I need the nut that hangs the grit cup on a blasting gun. It pulls a feed stem's cone up into a threaded spigot, and holds 2 kg of full cup, also with the gun on its side (2.6 N m).

Heights are from the underside of the stem's head. The head is 12.8 mm across and 3.2 mm high, with the cone above it. Below the head is an 11.5 mm neck, 3 mm long, that ends on a ring 13.5 mm across. The nut goes on over the stem's lower end before that ring is fitted, and must turn freely afterwards.

The spigot is steel and has an M14 x 1 male thread that starts 4 mm up and runs to 12.5 mm. The gun's body is 18 mm up. Owners undo the joint with a spanner to clean it, and grit gets everywhere. Plan on 20,000 a year.

A nut that is undone often on a steel thread, with grit about, shouldn't seize. I choose brass, turned from 17 mm hexagon bar, tapped and nickel plated.

The lip is 2 mm thick with an 11.6 mm hole. It slips over the 11.5 mm neck and catches the head by 0.6 mm all round. With the head on the lip, 1 mm remains above the ring, so the nut turns freely.

Overall it is 13 mm long. The M14 x 1 thread covers the upper 9.5 mm, of which 7 mm meets the spigot. Between thread and lip a plain stretch 1.5 mm long, 13 mm across, gives the tap room to run out and clears the head.

The top ends 7 mm below the gun's body, which leaves the hexagon open to a spanner. Its corners are chamfered.

The part in OpenSCAD (millimetres):

```openscad
// Union nut. z = 0 is its lower face, 2 mm below the underside of the stem's head.

$fn = 96;

M14 = [14, 1];
UNION_AF = 17;
UNION_L = 13;
UNION_LIP = 2;
FEED_NECK_D = 11.5;
UNION_HOLE = FEED_NECK_D + 0.1;
UNION_RELIEF = 1.5;

// The half section of a hexagon whose corners are chamfered at 30 degrees.
function hexagon(af, z0, z1) =
    let (
        flat = af / 2 - 0.2,
        corner = af * 0.6,
        drop = (corner - flat) * tan(30)
    )
    [[flat, z0], [corner, z0 + drop], [corner, z1 - drop], [flat, z1]];

r = M14[0] / 2;

profile = concat(
    hexagon(UNION_AF, 0, UNION_L),
    [
        [r, UNION_L],
        [r, UNION_LIP + UNION_RELIEF],
        [r - 0.5, UNION_LIP + UNION_RELIEF],
        [r - 0.5, UNION_LIP],
        [UNION_HOLE / 2, UNION_LIP],
        [UNION_HOLE / 2, 0],
    ]
);

module bar() {
    cylinder(h = 200, d = UNION_AF / cos(30), center = true, $fn = 6);
}

intersection() {
    rotate_extrude() polygon(profile);
    bar();
}
```
